The shaft turns the throttle plate of a small carburettor through 71°. Along its axis from the centre of the 14.3 mm air bore, it runs in 5 mm reamed holes in an aluminium body, whose end faces lie at +16.2 and −18.5 mm and locate it endwise. The plate is 0.5 mm thick with a 3 mm hole at its centre. From 21.8 mm sits a 1.5 mm steel lever, with a 4.44 mm hole that has flats 3.64 mm apart; a return spring of 6.9 mm inside diameter fills the space between body and lever. At full throttle the cable pulls sideways with 100 N at 25.9 mm, and a stop adds 107 N at 23.3 mm. The body reaches 80 °C, little air may leak past, and 200,000 are made yearly.

Leakage and free running pull against each other, so the journal is 4.94 mm, with 0.06 mm of play. The shaft is turned from 16MnCr5 steel, milled and nickel plated.

A 6.2 mm collar inside the spring stops it at one face, and a groove for a 3.2 mm E-clip at the other. End play is 0.16 mm; heating from 20 to 80 °C takes about 0.02 mm of it, as aluminium grows more than steel.

The plate lies on a milled flat and is held by an M2.5 screw. The flat leaves 2.8 mm of steel, more than one diameter of thread.

The lever sits on a 4.4 mm tenon with flats 3.6 mm apart, whose end is riveted over by 0.3 mm all round.

The side loads bend the journal with about 1.7 N m at the body's face, or 145 MPa. The flat with its screw hole is weaker and needs a pull test.

The model, in OpenSCAD:

```openscad
// Throttle shaft.

$fn = 96;

BORE_D = 14.3;
SHAFT_D = 4.94;
FLANK = 16.2;
CLIP_SEAT = -18.5;
COLLAR_D = 6.2;
END_PLAY = 0.08;
LEVER_AT = 21.8;
LEVER_T = 1.5;
TENON_D = 4.4;
TENON_FLATS = 3.6;
RIVET_RIM = 0.3;
RIVET_H = 0.4;
RIVET_FILLET = 0.25;
// for E-clips DIN 6799 3.2
GROOVE_D = 3.2;
GROOVE_W = 0.65;
CLIP_T = 0.6;
PLATE_SCREW_D = 2.5;
PLATE_SEAT = SHAFT_D / 2 - 2.8;  // the flat leaves a full diameter of thread
eps = 0.01;

// The turned outline of the throttle shaft from the clip's end to its tenon.
function shaft_profile(end) =
    let (r = SHAFT_D / 2, groove = CLIP_SEAT - CLIP_T - END_PLAY)
    [
        [r - 0.3, groove - 1.2],
        [r, groove - 0.9],
        [r, groove],
        [GROOVE_D / 2, groove],
        [GROOVE_D / 2, groove + GROOVE_W],
        [r, groove + GROOVE_W],
        [r, FLANK + END_PLAY],
        [COLLAR_D / 2, FLANK + END_PLAY],
        [COLLAR_D / 2, LEVER_AT],
        [TENON_D / 2, LEVER_AT],
        [TENON_D / 2, end]
    ];

// The shaft before its tenon is riveted over.
module shaft_blank(end) {
    profile = shaft_profile(end);
    difference() {
        rotate_extrude()
            polygon(concat([[0, profile[0][1]]], profile, [[0, end]]));

        // plate flat
        translate([PLATE_SEAT - SHAFT_D / 2, 0, 0])
            cube([SHAFT_D, 2 * SHAFT_D, BORE_D + 0.1], center = true);

        // tenon flats
        for (s = [-1, 1])
            translate([s * (TENON_FLATS / 2 + 1), 0, LEVER_AT])
                linear_extrude(5)
                    square([2, TENON_D], center = true);

        // screw hole
        rotate([0, 90, 0])
            cylinder(d = PLATE_SCREW_D, h = 2 * SHAFT_D, center = true);
    }
}

// Half section of the rivet head, its top corner rounded.
module head_section(half_width, height, fillet) {
    polygon(concat(
        [[0, 0], [half_width, 0]],
        [for (a = [0 : 3.75 : 90])
            [half_width - fillet + fillet * cos(a), height - fillet + fillet * sin(a)]],
        [[0, height]]
    ));
}

module tenon(grow, z, height, fillet) {
    translate([0, 0, z])
        intersection() {
            rotate_extrude()
                head_section(TENON_D / 2 + grow, height, fillet);

            // flats
            rotate([90, 0, 0])
                linear_extrude(2 * TENON_D, center = true)
                    hull()
                        for (m = [0, 1])
                            mirror([m, 0])
                                head_section(TENON_FLATS / 2 + grow, height, fillet);
        }
}

union() {
    shaft_blank(LEVER_AT + LEVER_T + eps);
    tenon(RIVET_RIM, LEVER_AT + LEVER_T, RIVET_H, RIVET_FILLET);
}
```
